Each driven wheel of an indoor robot slides up and down on a pair of upright rods, pressed to the floor by a coil spring round each rod. Something has to close the tops of the rods and hold the springs down.

- Rods: 12 diameter, 92 between centres, tops level, an M6 thread in each end.
- Springs: 26 outside, pushing up with 33 N each, and 41 N with the wheel at its highest.
- Rubber stops, 20 outside, sit inside the springs. If the robot leans on one wheel they push up with 200 N each.
- The rods are set parallel by the sliding carrier before this part goes on; it must not pull them out of line.
- The tyre runs 34 to one side of the line between the rods.
- 4,000 a year, used indoors.

A flat plate is enough, because springs and stops push within 13 mm of each screw and the middle hardly bends. It is laser cut from 4 mm S235, tumbled to take off the edges, and zinc plated.

The outline is a slot shape, 122 x 30. It covers each 26 mm spring with 2 mm to spare all round, and stays 19 mm clear of the tyre.

The two holes are 6.6 for M6 screws. That play lets the plate settle on rods that are already parallel; close holes would force them to the plate's own spacing.

The part in FreeCAD (millimetres):

```python
"""Spring bridge."""

import FreeCAD as App
import Part
from FreeCAD import Vector

CLEAR = {3: 3.4, 4: 4.5, 5: 5.5, 6: 6.6}  # clearance holes
PLATE_T = 4
GUIDE_Y = 46
SPRING_D = 26

r = (SPRING_D + 4) / 2
slot = Part.Wire([
    Part.LineSegment(Vector(r, -GUIDE_Y, 0), Vector(r, GUIDE_Y, 0)).toShape(),
    Part.Arc(Vector(r, GUIDE_Y, 0), Vector(0, GUIDE_Y + r, 0), Vector(-r, GUIDE_Y, 0)).toShape(),
    Part.LineSegment(Vector(-r, GUIDE_Y, 0), Vector(-r, -GUIDE_Y, 0)).toShape(),
    Part.Arc(Vector(-r, -GUIDE_Y, 0), Vector(0, -GUIDE_Y - r, 0), Vector(r, -GUIDE_Y, 0)).toShape(),
])
bridge = Part.Face(slot).extrude(Vector(0, 0, PLATE_T))
for y in (GUIDE_Y, -GUIDE_Y):
    bridge = bridge.cut(Part.makeCylinder(CLEAR[6] / 2, PLATE_T + 2, Vector(0, y, -1)))

result = bridge
Part.show(result)
```
